- A moving table lifts a 70 mm wide steel sealing strip over a roller. This axle carries that roller and doesn't turn.
- From the roller's middle: bearings 6 x 10 x 3, flush in the ends of the 70 mm roller, which has an 8 mm bore. Their inner rings are glued on and need a fixed distance.
- The table has a slot 6.1 wide, open at the top and ending at ±44. Its floor carries the axle. M3 threads go straight down at ±39.
- A lid lies 8 mm above the axle's centre. The strip runs to ±35 and nothing but the roller may touch it.
- Clean room; load a few newtons. 600 a year.

The axle drops in from above, so it is held by vertical M3 screws through its ends. A screw head on a round bar would rest on a line, so each end gets a flat from 35.5 mm outward, 1.5 mm above centre. That leaves 4.5 mm of metal under the head, crossed by a 3.4 mm hole at 39 mm.

The 5.5 mm heads fit in the slot. Their edges start at 36.25 mm, 1.25 clear of the strip, and their tops reach 4.5 mm above centre, well under the lid.

It is 85 mm long, 1.5 mm short of the slot at each end. The middle is turned to 7 mm over a length of 64, which spaces the bearings; the 5.97 mm journals leave a film for the glue. Stainless 303 bar is turned first, then milled and cross-drilled in one set-up so that both flats line up.

CAD program (build123d, mm):

```python
"""Lift axle. The flats under the screw heads face +y."""

from build123d import *

FINE_EDGE = 0.3
STRIP_W = 70
MR106 = (6, 10, 3)  # roller bearing: bore, outside, width
GLUE_GAP = 0.03
AXLE_D, LIFT_AXLE_L, AXLE_FLAT, AXLE_FLAT_Y, AXLE_SCREW_Y = 7, 85, 1.5, 35.5, 39
CLEARANCE = {3: 3.4, 4: 4.5, 5: 5.5, 6: 6.6}
REAR = (0, 1, 0)
UNDER = (Align.CENTER, Align.CENTER, Align.MAX)
BOTH = (-1, 1)
AXLE_JOURNAL = MR106[0] - GLUE_GAP


def at(point, way):
    """A place whose z axis points the given way."""
    return Plane(point, z_dir=way).location


def drill(places, d, depth):
    with Locations(*places):
        Cylinder(d / 2, depth, align=UNDER, mode=Mode.SUBTRACT)


def turned(*points):
    """Half section (radius, z) of a round piece."""
    with BuildSketch(Plane.XZ) as half:
        Polygon(*points, align=None)
    return half.sketch


def axle_profile(length):
    journal, shoulder, end = AXLE_JOURNAL / 2, STRIP_W / 2 - MR106[2], length / 2
    half = [(AXLE_D / 2, shoulder), (journal, shoulder), (journal, end - FINE_EDGE), (journal - FINE_EDGE, end), (0, end)]
    return turned(*half, *[(r, -z) for r, z in reversed(half)])


with BuildPart() as axle:
    revolve(axle_profile(LIFT_AXLE_L), Axis.Z)
    with BuildSketch(Plane.XZ.offset(-AXLE_FLAT)):
        with Locations(*[(0, a * (AXLE_FLAT_Y + AXLE_D)) for a in BOTH]):
            Rectangle(AXLE_D, 2 * AXLE_D)
    extrude(amount=-AXLE_D, mode=Mode.SUBTRACT)
    drill([at((0, AXLE_FLAT, a * AXLE_SCREW_Y), REAR) for a in BOTH], CLEARANCE[3], AXLE_D)

result = axle.part
```
